The wheels of our wall printer need a running surface. Each finished aluminium hub is 45 wide, with a rim of 122 diameter that carries a raised band, 136 in diameter and 32 wide, in the middle. The bore is 17, or 35 on one wheel in four.

The wheel must measure 150 over the running surface. The machine moves in steps of 8.25 mm, and these set where printed stripes meet, so the surface has to run true to the bore. It rolls on finished indoor floors, sometimes over door sills, and carries up to 320 N. It must grip without marking and stay put on the hub for good. Make 800 a year.

An elastic ring pulled over the hub could creep, and each creep would show in the print. I mould TPU directly onto the hub instead. It flows around the raised band: 7 mm thick above it and 14 mm in the 6.5 mm shoulders on either side, which lock it sideways. Rim and band are round, though, and TPU doesn't stick to bare aluminium, so their shape alone wouldn't keep the tread from creeping round. The outside of the rim is therefore blasted and coated with a bonding agent for TPU before it goes into the mould.

The mould's pin centres the hub by its bore, but shrinkage still leaves some run-out. The running surface is therefore cut to 150 afterwards, true to the same bore, and that also removes gate and parting line. An error of 0.1 mm in radius changes a step by 0.1/75 of 8.25, or 0.011 mm.

The tread is as wide as the hub, 45. Its edges are rounded to 6, so that it climbs sills and turns without a sharp corner digging in.

The model, in CadQuery:

```python
"""Tread."""

import cadquery as cq

WHEEL_D = 150
WHEEL_W = 45
RIM_D = 122
BAND_D, BAND_W = 136, 32  # a raised band locks the tread on the rim

RIM_PROFILE = [(RIM_D / 2, WHEEL_W / 2), (RIM_D / 2, BAND_W / 2), (BAND_D / 2, BAND_W / 2)]
TREAD_EDGE = 6

half = [(WHEEL_D / 2, WHEEL_W / 2), *RIM_PROFILE]

result = (
    cq.Workplane("XZ")
    .polyline(half + [(r, -z) for r, z in half[::-1]])
    .close()
    .revolve(360, (0, 0), (0, 1))
    .edges(cq.selectors.RadiusNthSelector(-1))
    .fillet(TREAD_EDGE)
)
```
